Body for a hand-set needle valve that meters 10 to 80 sccm of air, argon or oxygen from 0.7 bar gauge into vacuum. Datum: where the tube line crosses the upright needle axis.

Both ports take 6 mm tube with twin ferrules: thread 7/16-20, tube 8 deep, cone 8.2 at the mouth. Supply enters at the left; the right-hand mouth must lie 22 from the datum.

The needle comes from above. Its point has a 0.5 degree taper, 3.196 across at 0.5 below the datum, and ends 2.5 below. Above the taper a 45 degree cone must seal and stop it. A bonnet screws in with M8 x 0.75, reaching down to 4.2 above the datum. Its shoulder, 16 across, seats at 10 above on a 9.5 x 1.5 O-ring.

Tubes alone carry the valve. A 25 N push on the knob, 75 above the datum, puts 1.9 N m on the right port. A door lies 32 behind the axis. Yearly need: 300.

Oxygen and vacuum on one side and a 1.9 N m knock on the other call for solid 316. A length of 20 mm square bar leaves a 21 mm block in the middle, with both tube ends turned to reach 22.

The seat decides whether the valve can meter. The bore has the needle's 0.5 degree taper but is 0.004 wider, from 3.2 down to 3.165 across, so the taper stays clear and each bit of lift opens only a few micrometres. Above it a 45 degree cone, 0.5 deep, shuts the gas off and stops the needle, so the fine taper never has to seal. Both are lapped.

The ports share one line, yet gas has to pass up through the seat. Two 2 mm ways, slanted 13 degrees, do that: the left one enters below the seat, the right one leaves above it.

The top face has the M8 x 0.75 thread and a groove 1.15 deep, which squeezes the 1.5 cord by 23%.

The part in build123d (millimetres):

```python
"""Needle valve body."""

import math
from build123d import *

LEFT = (-1, 0, 0)
RIGHT = (1, 0, 0)
FRONT = (0, -1, 0)
BACK = (0, 1, 0)
RELIEF = 2
RELIEF_UNDER = 1.4
EDGE = 0.4
SMALL_GROOVE = 1.15
SMALL_GROOVE_W = 2
TUBE_SOCKET = 8
TUBE_SOCKET_D = 6.1
TUBE_THREAD, TUBE_PITCH, TUBE_CHAMFER = 11.11, 1.27, 0.8
CONE_D, CONE_L = 8.2, 2.9  # the ferrule's seat
NEEDLE_REACH = 22
NEEDLE_BLOCK_W, NEEDLE_BLOCK = 21, 20
NEEDLE_PORTS = {LEFT: NEEDLE_BLOCK_W / 2, RIGHT: NEEDLE_BLOCK_W / 2}
ORIFICE = 3.2
NEEDLE_TAPER = 0.5
NEEDLE_TIP = 2.5
SHUT_OFF = 0.5  # the depth of the 45 degree seat above the tapered bore, which seals and stops the needle
WAY_D, WAY_L, WAY_SLANT, INLET_Z, OUTLET_Z = 2, 16, 13, -4, 3  # slanted ways under and over the seat
NEEDLE_WAYS = [Location((0, 0, INLET_Z), (0, WAY_SLANT - 90, 0)), Location((0, 0, OUTLET_Z), (0, WAY_SLANT + 90, 0))]
BONNET_THREAD = 8
BONNET_CORE = 7.3
BONNET_TAP_Z = 3
BONNET_RING = 9.5
NEEDLE_SEAT = [(ORIFICE + 2 * (z + SHUT_OFF) * math.tan(math.radians(NEEDLE_TAPER)), z) for z in (-NEEDLE_TIP, -SHUT_OFF)]  # diameter and height
ON = (Align.CENTER, Align.CENTER, Align.MIN)
UNDER = (Align.CENTER, Align.CENTER, Align.MAX)


def facing(way, at=(0, 0, 0), spin=0):
    """A place whose z points that way; its y is up if the way is level."""
    across = {BACK: LEFT, RIGHT: BACK, LEFT: FRONT}.get(way, RIGHT)
    return Plane(at, across, way).location * Rot(0, 0, spin)


def outline(*points, plane=Plane.XZ):
    """A closed section; on XZ its points are (radius, height) of a turned piece."""
    with BuildSketch(plane) as section:
        with BuildLine():
            Polyline(*points, close=True)
        make_face()
    return section.sketch


def annulus(bore, outside, low, high):
    """The section of a plain ring or of a groove."""
    return outline((bore / 2, low), (outside / 2, low), (outside / 2, high), (bore / 2, high))


def relief(d, pitch, low, high):
    """The section of the groove in which an outside thread ends."""
    return annulus(d - RELIEF_UNDER * pitch, d, low, high)


def small_groove(at, ring):
    """The plan of the face groove for an O-ring of that bore."""
    with BuildSketch(Plane(at)) as groove:
        Circle(ring / 2 + SMALL_GROOVE_W)
        Circle(ring / 2, mode=Mode.SUBTRACT)
    return groove.sketch


def bore(places, d, depth):
    """Flat-bottomed holes, down from each place."""
    with Locations(*places):
        Cylinder(d / 2, depth, align=UNDER, mode=Mode.SUBTRACT)


def tube_end(root, reach):
    """The threaded boss of a 6 mm ferrule joint, from the valve's block to its mouth."""
    with BuildPart() as boss:
        Cylinder(TUBE_THREAD / 2, reach, align=ON)
        chamfer(boss.edges().sort_by(Axis.Z)[-1], TUBE_CHAMFER)
        revolve(relief(TUBE_THREAD, TUBE_PITCH, root, root + RELIEF), Axis.Z, mode=Mode.SUBTRACT)
    return boss.part


def tube_socket(reach):
    """The room for the tube and its front ferrule."""
    r = TUBE_SOCKET_D / 2
    with BuildPart() as room:
        revolve(outline((0, reach - TUBE_SOCKET), (r, reach - TUBE_SOCKET), (r, reach - CONE_L), (CONE_D / 2, reach), (0, reach)), Axis.Z)
    return room.part


top = (0, 0, NEEDLE_BLOCK / 2)
boss, socket = tube_end(NEEDLE_BLOCK_W / 2, NEEDLE_REACH), tube_socket(NEEDLE_REACH)
with BuildPart() as body:
    Box(NEEDLE_BLOCK_W, NEEDLE_BLOCK, NEEDLE_BLOCK)
    chamfer(body.edges().filter_by(Axis.X), EDGE)
    with Locations(*map(facing, NEEDLE_PORTS)):
        add(boss)
        add(socket, mode=Mode.SUBTRACT)
    bore([top], BONNET_THREAD, NEEDLE_BLOCK / 2 - BONNET_TAP_Z)
    bore([top], BONNET_CORE, NEEDLE_BLOCK / 2)
    extrude(small_groove(top, BONNET_RING), -SMALL_GROOVE, mode=Mode.SUBTRACT)
    revolve(outline((0, INLET_Z - WAY_D), (NEEDLE_SEAT[0][0] / 2, INLET_Z - WAY_D), *[(d / 2, z) for d, z in NEEDLE_SEAT], (ORIFICE / 2 + SHUT_OFF, 0), (0, 0)), Axis.Z, mode=Mode.SUBTRACT)
    with Locations(*NEEDLE_WAYS), Locations((0, 0, WAY_L)):
        Cylinder(WAY_D / 2, WAY_L, align=UNDER, mode=Mode.SUBTRACT)

result = body.part
```
